Background: a press lever has two parallel side plates and one round handle bar. This piece joins all three.
- The plates are 15 mm apart and 38 mm wide. Each has two holes for M6 screws, 12.5 mm either side of the handle's axis and 6.5 mm in from the plate's end. They are tapped in one plate and clear in the other.
- The handle bar lies midway between the plates. It has an M10 threaded spigot 14 mm long and a flat 22 mm shoulder, which must seat firmly without touching the plates.
- A hand may push sideways on the handle with 250 N, 122 mm from the shoulder, in the plane of the plates.
- 1,500 a year, for indoor use.

The shoulder is 22 mm wide and the gap only 15 mm, so the handle would land on the plates' ends unless this block stands proud of them. A 14 mm thick block with its screw holes at mid-thickness, 7 mm in, does that by 0.5 mm.

It is a plain piece of mild steel flat bar, 38 x 15 x 14 mm: as wide as the plates and as thick as the spigot is long. The M10 thread goes right through. The two cross holes are 6.6 mm, so the screws pass freely and clamp the plates against the block. Between the thread and each cross hole 4.2 mm of metal remains.

The push gives 250 N × 129 mm = 32 N·m about the block's middle. Over screws 25 mm apart that is 1.3 kN each, which two tight M6 screws hold. Sawing, milling, drilling and tapping give it its shape. Before powder coating the thread is plugged, and the two sides that meet the plates and the seat of the handle's shoulder are masked: powder would jam the thread, and under a clamped face it creeps and lets the screws or the handle work loose.

The model, in CadQuery:

```python
"""Bridge. The handle bar runs along z."""

import cadquery as cq

M4, M5, M6, M10 = 4, 5, 6, 10
CLEAR = {M4: 4.5, M5: 5.5, M6: 6.6}
CAM_R = 19
CHEEK_GAP = 15
BRIDGE_T = 14
BRIDGE_SCREWS = (-12.5, 12.5)

bridge = (
    cq.Workplane("XY")
    .box(2 * CAM_R, CHEEK_GAP, BRIDGE_T)
    .faces(">Z")
    .workplane(origin=(0, 0, 0))
    .hole(M10)
    .faces("<Y")
    .workplane(origin=(0, 0, 0))
    .pushPoints([(x, 0) for x in BRIDGE_SCREWS])
    .hole(CLEAR[M6])
)

result = bridge
```
